Two idlers sit inside a toy crane's geared turntable and pass the drive from a central gear to a ring. Heights are from the unit's underside.
- The stud is 6 mm thick at 1.8 mm high and tapers by 0.55 degrees a side up to 14.5 mm. A pad round its foot ends at 2.2 mm.
- The central gear, on an axis 27 mm from the stud, has 12 teeth, module 1, 20 degrees, shift +0.3, from 6 to 12.2 mm high.
- The ring on that same axis has 96 inner teeth, shift -0.3, from 6.1 to 14 mm.
- A roof turns overhead at 15.7 mm.
- Both mating gears are acetal, greased.
- A push on the boom puts about 20 N on each mesh; top speed is 31 rpm.
- Yearly need: 40,000.

Between a 6 mm pitch radius at 27 mm and a 48 mm ring, the idler's pitch radius is 21 mm: 42 teeth, with a shift of -0.3 to suit the small gear's +0.3. Nylon 6 runs against acetal on both sides, which wears less than like on like.

The teeth are 5 mm wide, from 6.6 to 11.6 mm, inside the width of both mates. A 1.8 mm rim and a 1.6 mm web in the middle keep the walls even, so the moulded wheel stays round.

The hub is much longer than the teeth, from 2.4 to 15.3 mm. It keeps the wheel from tilting on its stud, and the roof, 0.4 mm above, keeps it from climbing off, so no clip is needed. The bore follows the stud's taper with 0.2 mm of play all the way up. That same taper lets one core pin form the whole bore.

The part in CadQuery (millimetres):

```python
"""Idler gear. Rim, web and a long hub, which the turntable's roof keeps on its stud."""

import math
import cadquery as cq

DRAFT = 0.55
END_PLAY = 0.2
HUB_D = 9.6
RING_H = 17.5
RING_WALL = 1.8
RING_ROOF = RING_H - RING_WALL
RING_MODULE = 1
IDLER_TEETH = 42
RING_BACKLASH = 0.12
IDLER_Z = (6.6, 11.6)
STUD_D = 6
IDLER_WEB = 1.6
RUNNING_PLAY = 0.2
SHIFT = 0.3


def polar(r, degrees):
    return r * math.cos(math.radians(degrees)), r * math.sin(math.radians(degrees))


def pin(d, z0, z1, angle=DRAFT):
    """A drafted boss or core pin, d across at z0."""
    end = d / 2 - abs(z1 - z0) * math.tan(math.radians(angle))
    return (
        cq.Workplane("XZ")
        .polyline([(0, z0), (d / 2, z0), (end, z1), (0, z1)])
        .close()
        .revolve(360, (0, 0), (0, 1))
    )


def tooth_points(module, teeth, shift, backlash, addendum=1):
    """(radius, half angle) of an involute flank: root, start of the involute, middle, tip."""
    pitch, pressure = module * teeth / 2, math.radians(20)
    base = pitch * math.cos(pressure)
    root = pitch + module * (shift - addendum - 0.25)
    tip = pitch + module * (shift + addendum)
    thickness = module * (math.pi / 2 + 2 * shift * math.tan(pressure)) - backlash

    def involute(a):
        return math.tan(a) - a

    def half(r):
        return math.degrees(thickness / (2 * pitch) + involute(pressure) - involute(math.acos(min(base / r, 1))))

    start = max(base, root)
    return [(r, half(r)) for r in (root, start, (start + tip) / 2, tip)]


def gear(module, teeth, shift, backlash, start, z0, z1):
    """A spur gear from z0 to z1, with a tooth at the angle start."""
    root, foot, middle, tip = tooth_points(module, teeth, shift, backlash)
    step = 360 / teeth
    outline = cq.Workplane("XY", origin=(0, 0, z0)).moveTo(*polar(root[0], start - root[1]))
    for i in range(teeth):
        a = start + i * step
        outline = (
            outline.lineTo(*polar(foot[0], a - foot[1]))
            .threePointArc(polar(middle[0], a - middle[1]), polar(tip[0], a - tip[1]))
            .lineTo(*polar(tip[0], a + tip[1]))
            .threePointArc(polar(middle[0], a + middle[1]), polar(foot[0], a + foot[1]))
            .lineTo(*polar(root[0], a + root[1]))
            .threePointArc(polar(root[0], a + step / 2), polar(root[0], a + step - root[1]))
        )
    return outline.close().extrude(z1 - z0)


(low, high), middle = IDLER_Z, sum(IDLER_Z) / 2
foot, top = RING_WALL + 0.4 + END_PLAY, RING_ROOF - 2 * END_PLAY
rim = RING_MODULE * (IDLER_TEETH - 2.5 - 2 * SHIFT) - 2 * RING_WALL

result = (
    gear(RING_MODULE, IDLER_TEETH, -SHIFT, RING_BACKLASH, 180 / IDLER_TEETH, low, high)
    .cut(pin(rim, low, middle - IDLER_WEB / 2, 5))
    .cut(pin(rim, high, middle + IDLER_WEB / 2, 5))
    .union(pin(HUB_D, middle, foot))
    .union(pin(HUB_D, middle, top))
    .cut(pin(STUD_D + RUNNING_PLAY, RING_WALL, top))
)
```
